The black lid over a robot's base comes in two halves, and this part is the upright edge of the left one, closing the gap between a light band below and the lid's top sheet above. From the band's top and the lid's middle line, the path runs 280 mm out at the side and 396 mm ahead of and behind the wheel axis, with 79 mm corners and a slightly bowed front; the top sheet's underside is 58.5 mm up as far as 200 mm from the middle, then falls at 28 degrees. A support meets the part 172 mm out at the rear and 173.7 mm out at the front, where it stands square to the slanted face; both are 30 mm up. It bears no more than visitors' hands, and 200 are made a year.

An edge of changing height on a curved path can still be cut flat, since it stands upright all the way. So it is one strip of 1.5 mm DC01, about 1.27 m long, laser-cut with its sloping upper edge and then rolled to the path.

The strip is 58.5 mm high at the front and rear ends and drops to about 16 mm along the side, which matches the underside of the top sheet. The two are then welded along that line, and the rim stiffens the thin sheet as a flange would. Bending a flange from the top sheet itself would mean folding round the 79 mm corners, which a press brake can't do.

Two 5.5 mm holes, one at the front and one at the rear, take M4 screws into the supports. They leave 0.75 mm all round for the error of a rolled and welded piece. Painting follows the welding, so the seam is covered too.

The model, in build123d:

```python
"""Left deck rim: the upright edge of the lid's left half.

X forward, Y left, Z up; the origin is on the floor, midway between the drive wheels, 305 below the light band's top."""

import math
from functools import cache
from build123d import *

HALF_L, HALF_W, CORNER_R = 402, 286, 85
NOSE_FLAT, BOW_R, BOW = 60, 600, 6  # the front is flat in the middle and falls back by BOW degrees
SKIN = 1.5
SHELL_TOP = 285
BAND_H = 20
BAND_LEAN = 6
DECK_Z, DECK_FLAT, DECK_SLOPE, DECK_BEND_R = 365, 200, 28, 3
RIM_Z = SHELL_TOP + BAND_H
DECK_GAP = 0.25
STAY_Y = 172
STAY_Z = 335
STAY_REACH = 15
LOOSE = {3: 4, 4: 5.5, 5: 6.5}  # between bent or welded pieces, and in plastics that grow with heat
SIDES = (1, -1)  # left, right


def cos(a):
    return math.cos(math.radians(a))


def tan(a):
    return math.tan(math.radians(a))


def at(point, up=(0, 0, 1), x=None):
    """A place whose z axis points along up."""
    return Plane(point, x_dir=x, z_dir=up).location


def facet_x(y, inset=0):
    """x of the front's slanted facet at y."""
    return HALF_L - inset / cos(BOW) - (abs(y) - NOSE_FLAT - BOW_R * tan(BOW / 2)) * tan(BOW)


def plan_corners(inset):
    """Corners and radii of the left half of the plan, from the front back."""
    return ([(HALF_L - inset, NOSE_FLAT + (BOW_R - inset) * tan(BOW / 2)), (facet_x(HALF_W - inset, inset), HALF_W - inset), (inset - HALF_L, HALF_W - inset)],
            [BOW_R - inset, CORNER_R - inset, CORNER_R - inset])


@cache
def plan(inset=0):
    """The outline of the base, moved in by inset."""
    left, radii = plan_corners(inset)
    rear = (inset - HALF_L, 0)
    with BuildSketch(mode=Mode.PRIVATE) as s:
        with BuildLine():
            FilletPolyline(rear, *[(x, -y) for x, y in left[::-1]], *left, (inset - HALF_L, 1), radius=radii[::-1] + radii)
            Line((inset - HALF_L, 1), rear)
        make_face()
    return s.sketch


STAY_IN = BAND_LEAN + SKIN + STAY_REACH
STAYS = [place for s in SIDES for place in (Location((STAY_IN - HALF_L, s * STAY_Y, SHELL_TOP), (0, 0, 180)), Location((facet_x(STAY_Y, STAY_IN), s * STAY_Y, SHELL_TOP), (0, 0, s * BOW)))]
DECK_SCREWS = [stay * at((STAY_REACH + SKIN, 0, STAY_Z - SHELL_TOP), (1, 0, 0)) for stay in STAYS]


def deck_section(sink):
    """All that lies under the left half of the deck's face, lowered by sink."""
    crease, z = DECK_FLAT - sink * tan(DECK_SLOPE / 2), DECK_Z - sink
    with BuildSketch(mode=Mode.PRIVATE) as s:
        Polygon((DECK_GAP, RIM_Z), (HALF_W + 4, RIM_Z), (HALF_W + 4, z - (HALF_W + 4 - crease) * tan(DECK_SLOPE)), (crease, z), (DECK_GAP, z), align=None)
        fillet(s.vertices().group_by(Axis.Y)[-1].sort_by(Axis.X)[-1], DECK_BEND_R + SKIN - sink)
    return Plane.YZ * s.sketch


def deck_block(sink):
    with BuildPart(mode=Mode.PRIVATE) as block:
        extrude(plan(BAND_LEAN), amount=DECK_Z + 1)
        extrude(deck_section(sink), amount=HALF_L, both=True, mode=Mode.INTERSECT)
    return block.part


with BuildPart() as p:
    add(Solid.thicken(Shell([f for f in deck_block(SKIN).faces() if abs(f.normal_at().Z) < 0.01 and f.normal_at().Y > -0.5]), -SKIN))
    with Locations(*DECK_SCREWS[:2]):
        Hole(LOOSE[4] / 2, 2 * SKIN)

result = p.part
```
